- The connection panel on top of a robot's outer arm. The conduit from the base lands on it, and users plug in their tools here.
- Datum: the elbow axis, x toward the tool.
- It rests on a 4 mm steel deck with screw places at (-16, ±23) and (90, ±23), M3. The deck is open from x = 24 to 87, 42 mm wide.
- Conduit fitting at (0, 0): M32 thread 12 mm long, 4 mm lock nut below the deck, body 46 mm across.
- Also to fit: a 15-pole D-sub (cut-out 30.5 x 13, M3 jack posts 33.3 apart, hood 16 wide), three M10 air fittings 12 across flats, an M12 lamp and an M12 button.
- The cover lifts over it and up the conduit, by an opening from x = -27 to 96.5, 59 wide.
- Hirers pull on the plugs. 400 a year.

The conduit's thread settles the thickness: 12 mm less the nut's 4 and the deck's 4 leaves 4 mm. The same 4 mm gives the jack posts eight turns of M3 thread.

The panel is 120.5 x 56 mm, 1.5 mm inside the cover's opening all round, so the cover slides up the conduit while the panel stays connected.

Along the arm, the D-sub is turned crosswise at x = 32, where its hood just clears the conduit fitting by 1 mm. The air fittings stand in a row at 47.5, 14 mm apart. Button and lamp come last, staggered at 65 and 78, away from the plugs. All of these sit over the deck's opening.

Flat mild steel, laser cut and painted, takes the pull of plugs and conduit without bending.

The model, in FreeCAD:

```python
"""User panel."""

import math
import FreeCAD as App
import Part
from FreeCAD import Vector


def polar(r, angle):
    return r * math.cos(math.radians(angle)), r * math.sin(math.radians(angle))


def bolt_circle(pcd, count, first=0, centre=(0, 0)):
    return [(centre[0] + x, centre[1] + y) for x, y in (polar(pcd / 2, first + 360 * k / count) for k in range(count))]


def both_sides(half):
    """A list of (x, y, ...) completed by its mirror image about the x axis."""
    return half + [(x, -y, *rest) for x, y, *rest in reversed(half) if y]


def left_right(half):
    """A list of (x, y, ...) completed by its mirror image about the y axis."""
    return half + [(-x, *rest) for x, *rest in reversed(half) if x]


CLEAR = {3: 3.4, 4: 4.5, 5: 5.5, 8: 9}
PLATE_THICK = 4
DSUB_CUTOUT = (30.5, 13, 2)
DSUB_FLANK = 10
DSUB_SPAN = 33.3
PANEL = (-25.5, 95, 56, 8)
FRONT_PANEL_SCREWS = both_sides([(90, 23)])
REAR_PANEL_SCREWS = both_sides([(-16, 23)])
PANEL_DSUB, PANEL_AIR, BUTTON_AT, LAMP_AT = (32, 0), [(47.5, -14), (47.5, 0), (47.5, 14)], (65, 11), (78, -11)
CONDUIT_THREAD = 32
AIR_THREAD = 10
LAMP_THREAD = 12
PANEL_PLAY = 0.3


def round_corners(solid, corner):
    """Fillet the upright edges of a plate."""
    return solid.makeFillet(corner, [e for e in solid.Edges if e.BoundBox.ZLength > PLATE_THICK / 2])


def oblong(x0, x1, wide, corner):
    return round_corners(Part.makeBox(x1 - x0, wide, PLATE_THICK, Vector(x0, -wide / 2, 0)), corner)


def d_shape(long, high, corner):
    """The cutout for a D-sub shell, its long side toward +y."""
    short = long - 2 * high * math.tan(math.radians(DSUB_FLANK))
    points = [Vector(x, y, 0) for x, y in left_right([(short / 2, -high / 2), (long / 2, high / 2)])]
    outline = Part.Face(Part.makePolygon(points + points[:1]))
    return round_corners(outline.extrude(Vector(0, 0, PLATE_THICK)), corner)


def holes(points, d, z0, z1):
    return [Part.makeCylinder(d / 2, abs(z1 - z0), Vector(x, y, min(z0, z1))) for x, y in points]


def dsub_screws(at, turn=0):
    return bolt_circle(DSUB_SPAN, 2, turn, at)


cutouts = []
for points, d in (([(0, 0)], CONDUIT_THREAD), (PANEL_AIR, AIR_THREAD), ([BUTTON_AT, LAMP_AT], LAMP_THREAD)):
    cutouts += holes(points, d + PANEL_PLAY, 0, PLATE_THICK)

dsub = d_shape(*DSUB_CUTOUT)
dsub.rotate(Vector(0, 0, 0), Vector(0, 0, 1), 90)
dsub.translate(Vector(*PANEL_DSUB, 0))
cutouts.append(dsub)

cutouts += holes(FRONT_PANEL_SCREWS + REAR_PANEL_SCREWS, CLEAR[3], 0, PLATE_THICK)
cutouts += holes(dsub_screws(PANEL_DSUB, 90), 3, 0, PLATE_THICK)

panel = oblong(*PANEL).cut(cutouts)

result = panel
Part.show(result)
```
